Each lower roller of our tracked carrier hangs on an M20 screw that comes in from the outside. We need the anchor for that screw, between track frame and hull.

Measure outward from the hull wall's outer face. The wall is 8 thick. The frame's inner plate is 5 thick, and its outer face is at 45.5. There the roller's hollow axle, 30 across, is drawn up flat against the anchor, and the screw reaches 28 further in. The roller's middle is at 107.5.

At worst one roller carries 9.4 kN. The frame is tied to the hull at other places too, and can take most of the bending. The hull is watertight and must stay so, even with the screw out. Four per carrier make 480 a year.

Taken as a plain cantilever, the load bends the anchor at the wall by 9.4 x 107.5 = 1,010 Nm. A 40 mm round bar of S355 sees 161 MPa there. The seam, about 4 mm deep, and the 8 mm wall round it wouldn't bear this moment alone, so the piece is also welded to the frame's inner plate, which leads most of it away.

The piece is 49.5 long. It goes through the frame's inner plate, ends flush with that plate's outer face, and stands 4 mm into the hull wall, where it is welded from inside. So the roller's upward push goes straight to the hull.

The M20 thread is 32 deep and its core hole 38. That leaves solid bar at the wall, where bending is greatest, and no way in for water. The bar is faced at both ends, with 0.5 chamfers, so the axle seats square.

CAD program (CadQuery, mm):

```python
"""Roller boss. The end on which the axle seats is at z = 0, 45.5 out from the hull wall's outer face; +z points outward."""

import cadquery as cq

TRACK_Y = 297.5
WALL_T = 8
HULL_Y = 190
LEAD_IN = 0.5  # chamfer round the bar's two ends
FRAME_T = 5
FRAME_Y = 67
FRAME_IN = FRAME_Y - FRAME_T
HULL_SIDE = HULL_Y - TRACK_Y
TONGUE_L = WALL_T / 2
BOSS_D, BOSS_L, BOSS_THREAD = 40, TONGUE_L - HULL_SIDE - FRAME_IN, 32

boss = cq.Workplane("XY").circle(BOSS_D / 2).extrude(-BOSS_L).edges("%CIRCLE").chamfer(LEAD_IN)
for diameter, depth in ((20, BOSS_THREAD), (17.5, BOSS_THREAD + 6)):  # blind M20 and its core hole
    boss = boss.faces(">Z").workplane(origin=(0, 0, 0)).hole(diameter, depth)

result = boss
```
